The lift-out liquid tank of a drone is held down by a spring plunger beside it. This part carries the plunger under the frame. The datum is the plunger's axis, x pointing away from the tank, z up.

- The frame plate's underside is at z = 20. It is 2 mm thick, with two 4.5 mm holes at x = 0, y = ±13.5, for M4 x 10 screws from above.
- The plunger has an M10 x 1 thread 17 mm long. Its hexagon seats at x = 8.
- The tank's wall is at x = -11 and can come 1.5 mm nearer.
- The full tank can push the pin up with 173 N, at about x = -14.
- Wet, with farm chemicals.
- 200 a year are needed.

The load pushes this block up against the plate, so the two screws only stop it from tipping. About its inner edge, 173 N x 6 mm is shared over 8 mm, which is 130 N for both screws together.

I mill it from 6061-T6 as a T: a body 16 mm wide round the plunger, under a foot of 36 x 8 mm. The body leaves 3 mm of wall beside the M10 thread. It is 16 mm deep, from x = -8 to 8, which seats the hexagon and keeps the block 1.5 mm from the tank at its nearest.

The M4 holes lie outside the body and go right through the foot. Its 8 mm takes all of the screw that passes the plate. The inner corners have a 4.2 mm radius, so an 8 mm cutter can run round the whole outline. The block is anodised.

The model, in build123d:

```python
"""Latch block. Hangs under the lower plate; z from the plunger's axis."""

from build123d import *

SIDES = (-1, 1)
ARM_Z = 358
SHEET = 2
FRAME_GAP = 50
LOWER_TOP = ARM_Z - FRAME_GAP / 2
BELLY = LOWER_TOP - SHEET
LATCH_BAR = 16
LATCH_D = 10
TANK_LATCH = (126, 26, 311)
LATCH_FOOT, LATCH_FOOT_PITCH, LATCH_BLEND = (36, 8), 27, 4.2


def mirrored(half):
    """A whole outline from the corners of its right half."""
    return [*half, *[(-p[0], *p[1:]) for p in reversed(half) if p[0]]]


def outline(points, plane=Plane.XY):
    """A face through corners (u, v) or (u, v, corner radius)."""
    with BuildSketch() as sketch:
        Polygon(*[p[:2] for p in points], align=None)
        for p in points:
            if len(p) > 2 and p[2]:
                fillet(sketch.vertices().sort_by_distance((p[0], p[1], 0))[0], p[2])
    face = sketch.face()
    return plane * (face if face.normal_at().Z > 0 else -face)


def rods(d, start, end, spots=((0, 0),), plane=Plane.XY, mode=Mode.ADD):
    """Cylinders square to a plane."""
    with Locations(*[plane.location * Pos(u, v, (start + end) / 2) for u, v in spots]):
        Cylinder(d / 2, abs(end - start), mode=mode)


def bores(d, start, end, spots=((0, 0),), plane=Plane.XY):
    rods(d, start, end, spots, plane, Mode.SUBTRACT)


top, (width, foot), half = BELLY - TANK_LATCH[2], LATCH_FOOT, LATCH_BAR / 2
with BuildPart() as part:
    extrude(outline(mirrored([(half, -half, 3), (half, top - foot, LATCH_BLEND), (width / 2, top - foot), (width / 2, top)]), Plane.YZ), amount=half, both=True)
    bores(LATCH_D, -half, half, plane=Plane.YZ)  # M10 x 1 for the index plunger
    bores(4, 0, top, [(0, s * LATCH_FOOT_PITCH / 2) for s in SIDES])

result = part.part
```
